In plan, this diagonal squares the right-hand corner between a gym cage's overhead cross tube and its side rail, and it also carries a pull-up handle. Its axis starts on the front face of the cross tube, the datum, and ends on a plate parallel to the rail, 200 mm outboard and 296.5 mm forward; it is welded at both ends. The handle is a 25 mm bar whose axis crosses the brace's axis 258 mm along it from the datum and points inward, 12 degrees forward of the cross tube's direction and rising 14 degrees, with 750 N acting 170 mm from the crossing. Indoor use; 600 a year.

The two end points give an axis 358 mm long at 34 degrees to the rail. A stock square tube of 45 x 45 x 4 mm, in S355, needs only two saw cuts: 34 degrees at the cross tube and 56 degrees at the plate.

The handle sets the wall. Its load makes 750 x 0.17 = 128 N m, which the bar passes on as about 3 kN at each wall. On 25 x 4 mm that is 30 MPa. Twisting the whole tube adds only about 9 MPa of shear.

The handle's seat is 25.25 mm and slants through both walls. A cutter would wander on such a slope, so a bush in the jig guides it. The seat then sets the handle's direction for welding. A 12 mm hole centred on the plate end leaves notches that vent the tube. Powder coat follows welding.

CAD program (CadQuery, mm):

```python
"""Right upper brace."""

from math import cos, radians, sin, tan
import cadquery as cq

HEAVY_WALL, TUBE_R = 4, 5                         # walls
SMALL_W = 45
NOTCH_D = 12                                      # vents at the tubes' ends
BRACE_ANGLE = 34
BRACE_RUN = 200
BRACE_L = BRACE_RUN / sin(radians(BRACE_ANGLE))
CORE_HOLE = 25.25
STRAIGHT_AT = 258
STRAIGHT_RISE = 14
STRAIGHT_TOE = 12


def rise(plan, slope):
    """The direction that points `plan` degrees from +x and `slope` degrees upward."""
    p, s = radians(plan), radians(slope)
    return cq.Vector(cos(s) * cos(p), cos(s) * sin(p), sin(s))


def box_tube(w, h, start, end, wall, mitres=(0, 0)):
    """Rectangular tube along x, w along y; a mitre moves the cut by its tangent times y."""
    length = end - start + 2 * w
    profile = cq.Workplane("YZ", origin=(start - w, 0, 0))
    outside = profile.rect(w, h).extrude(length).edges("|X").fillet(TUBE_R)
    inside = profile.rect(w - 2 * wall, h - 2 * wall).extrude(length).edges("|X").fillet(TUBE_R - wall)

    a, b = (w * tan(radians(m)) for m in mitres)
    plan = (
        cq.Workplane("XY")
        .polyline([(start - a, -w), (end - b, -w), (end + b, w), (start + a, w)])
        .close()
        .extrude(h, both=True)
    )
    return outside.cut(inside).intersect(plan)


BRACE_MITRES = (BRACE_ANGLE, BRACE_ANGLE - 90)

handle = cq.Plane(
    origin=(STRAIGHT_AT, 0, 0),
    normal=rise(270 + STRAIGHT_TOE - BRACE_ANGLE, STRAIGHT_RISE),
)

brace = box_tube(SMALL_W, SMALL_W, 0, BRACE_L, HEAVY_WALL, BRACE_MITRES)
brace = brace.cut(cq.Workplane(handle).circle(CORE_HOLE / 2).extrude(2 * SMALL_W, both=True))
brace = brace.cut(
    cq.Workplane("XY", origin=(BRACE_L, 0, 0)).circle(NOTCH_D / 2).extrude(SMALL_W, both=True)
)

result = brace
```
